The nose of a small cleaning robot rests on a swivelling caster. This is the part that rolls on the floor.

- It turns freely on a fixed steel axle, 3 mm in diameter, 9 mm above the floor.
- The caster's cheeks stand 20.8 mm apart at the axle.
- Measured from the axle, the pocket's roof is 9.8 mm above. Its rear wall is 9.7 mm away at mid-width and only 7.6 mm near the cheeks.
- It normally carries about 1.5 N. If the robot lands on its nose, it takes the full weight of 26 N.
- The caster swivels endlessly under load, and must not scuff floors or squeal.
- It meets hair, grit and damp floors, and gets no lubrication.
- Yearly need: 100,000.

Axle height fixes the largest radius at 9 mm. I make the roller a barrel, falling to 6.8 mm at its ends. It then touches a hard floor near its middle and scrubs little when the caster swivels, and its ends clear the rear wall by 0.8 mm. At 20 mm wide it has 0.8 mm of total side play.

PA6 runs dry on steel and wears well. The bore is 3.2 mm at the middle and opens toward both ends for draft, so the axle bears mostly near the centre. Even if only 2 mm of length carries the 26 N, the pressure is 26 / (3 × 2) = 4.3 MPa.

A solid barrel would be a thick lump that shrinks unevenly. Ring-shaped recesses from both ends leave a hub, an outer shell and a 2 mm web between them. The mould parts round the belly, where the diameter is greatest.

CAD program (CadQuery, mm):

```python
"""Caster roller."""

import math
import cadquery as cq

DRAFT = 0.6  # degrees, on every moulded wall
SLOPE = math.tan(math.radians(DRAFT))
PLAY = 0.2  # running clearance of mouldings
CASTER_ROLLER_R, CASTER_ROLLER_END_R, CASTER_ROLLER_W = 9, 6.8, 20
CASTER_AXLE_D = 3

half = CASTER_ROLLER_W / 2
bore_r = (CASTER_AXLE_D + PLAY) / 2
bore_end_r = bore_r + SLOPE * half

roller = (
    cq.Workplane("XZ")
    .moveTo(CASTER_ROLLER_END_R, -half)
    .threePointArc((CASTER_ROLLER_R, 0), (CASTER_ROLLER_END_R, half))
    .lineTo(5.4, half)
    .lineTo(5.2, 1)
    .lineTo(3.2, 1)
    .lineTo(3, half)
    .lineTo(bore_end_r, half)
    .lineTo(bore_r, 0)
    .lineTo(bore_end_r, -half)
    .lineTo(3, -half)
    .lineTo(3.2, -1)
    .lineTo(5.2, -1)
    .lineTo(5.4, -half)
    .close()
    .revolve(360, (0, 0, 0), (0, 1, 0))
)

result = roller
```
